We need the piece that joins a motor's rotor to a reducer's input and to the brake, in five joints of a tracked robot: 500 a year.

Datum is the end face of the reducer's input; distances run away from the reducer.
- Input: 34 mm across, with M3 threads on a 27.5 mm circle, reached only from the motor side.
- Rotor ring: bore 40 mm, from 0.5 to 14.5 mm.
- Housing web: bored 26 mm, from 20.5 to 24.5 mm.
- Brake disc: bore 21.1 mm with two flats 19.1 mm apart, from 27.5 to 29.5 mm. It must float along the axis.
- In one of the joints a cable tube of 14 mm, all but still, passes through the middle.

Everything must pass the stator's 51 mm bore. Peak torque is 1.3 N m, the brake's 1 N m, speed 5,200 rpm. It runs dry inside a sealed housing.

At 5,200 rpm the rotor has to run true, so one turned piece of 6061 carries all the diameters. A recess 2.5 mm deep centres it on the 34 mm input. The rotor slides on a 39.96 mm seat against a 44 mm collar and is glued. Peak torque puts 65 N on about 1,760 mm² of bond, under 0.1 MPa, so it needs no key.

Behind the seat the hub shrinks to a 21 mm tail, which clears the 26 mm web. Two milled flats, 19 mm apart and 7 mm long, drive the brake disc and let it float. The 16 mm bore leaves 1 mm round the cable tube and 1.5 mm of wall under the flats.

Three M3 screws hold the hub through a 3 mm floor. Their heads go down 6 mm wells from the motor side, which just miss the tail.

The part in FreeCAD (millimetres):

```python
"""Track rotor hub. The end face of the reducer's input lies at z = -31.5; the brief's distances run from there toward -z."""

import math
import FreeCAD as App
import Part
from FreeCAD import Vector

EDGE = 0.3  # broken edge of turned pieces
GLUE_GAP = 0.04
CLEARANCE = {2.5: 2.9, 3: 3.4, 4: 4.5, 5: 5.5, 6: 6.6, 8: 9}
CAP_HEAD = {2.5: (4.5, 2.5, 2), 3: (5.5, 3, 2.5), 4: (7, 4, 3), 5: (8.5, 5, 4), 6: (10, 6, 5), 8: (13, 8, 6)}  # ISO 4762: across, high, key
UP, DOWN = Vector(0, 0, 1), Vector(0, 0, -1)
MOTOR_STACK, MOTOR_LENGTH, MOTOR_BORE = 10, 20, 40
IN_Z, IN_D, IN_PCD, IN_SCREW = -31.5, 34, 27.5, 3
ROTOR_LEAD = 0.5  # from the input's end to the rotor
INPUT_SCREWS = 3
MAGNET_OVERHANG = 2
HALL_ROOM = 3
HOUSING_WEB = 4
HUB_FLANGE, HUB_PILOT, HUB_BORE, HUB_TAIL, HUB_FLATS = 3, 2.5, 16, 21, 19
BRAKE_DISC_Z = 3


def polar(r, angle):
    return r * math.cos(math.radians(angle)), r * math.sin(math.radians(angle))


def bolt_circle(count, pcd, start=0):
    return [polar(pcd / 2, start + 360 * k / count) for k in range(count)]


def level(z, points):
    return [Vector(x, y, z) for x, y in points]


def half_section(*corners):
    """Half the section of a turned piece from (diameter, z) corners. Outer corners are broken by EDGE."""
    spots = [Vector(d / 2, 0, z) for d, z in corners]
    sense = sum(a.cross(b).y for a, b in zip(spots, spots[1:] + spots[:1]))
    points = []
    for k, spot in enumerate(spots):
        back = (spots[k - 1] - spot).normalize()
        on = (spots[(k + 1) % len(spots)] - spot).normalize()
        outer = on.cross(back).y * sense > 0
        points += [spot + back * EDGE, spot + on * EDGE] if outer else [spot]
    return Part.Face(Part.makePolygon(points + points[:1]))


def holes(d, depth, points, along=DOWN):
    return [Part.makeCylinder(d / 2, depth, point, along) for point in points]


# Where the parts of a joint drive lie along its axis.
rotor = IN_Z - ROTOR_LEAD
stack_end = rotor - MAGNET_OVERHANG - MOTOR_STACK
web = stack_end - (MOTOR_LENGTH - MOTOR_STACK) / 2 - HALL_ROOM
brake = web - HOUSING_WEB
hub_end = brake - BRAKE_DISC_Z - 5

collar, seat, rim = max(IN_D + 5, MOTOR_BORE + 4), MOTOR_BORE - GLUE_GAP, IN_Z + HUB_PILOT
seat_end, end = stack_end - MAGNET_OVERHANG, hub_end
screws = bolt_circle(INPUT_SCREWS, IN_PCD)

section = half_section((collar, rim), (collar, rotor), (seat, rotor), (seat, seat_end), (HUB_TAIL, seat_end), (HUB_TAIL, end),
                       (HUB_BORE, end), (HUB_BORE, IN_Z), (IN_D, IN_Z), (IN_D, rim))
hub = section.revolve(Vector(0, 0, 0), UP, 360)

cuts = holes(CLEARANCE[IN_SCREW], HUB_FLANGE, level(IN_Z, screws))
cuts += holes(CAP_HEAD[IN_SCREW][0] + 0.5, IN_Z - HUB_FLANGE - end, level(end, screws), UP)
for side in (-1, 1):  # flats that drive the brake's disc
    y0, y1 = sorted((side * HUB_FLATS / 2, side * HUB_TAIL))
    cuts.append(Part.makeBox(HUB_TAIL, y1 - y0, brake - 1 - end, Vector(-HUB_TAIL / 2, y0, end)))
for tool in cuts:
    hub = hub.cut(tool)

result = hub.removeSplitter()
Part.show(result)
```
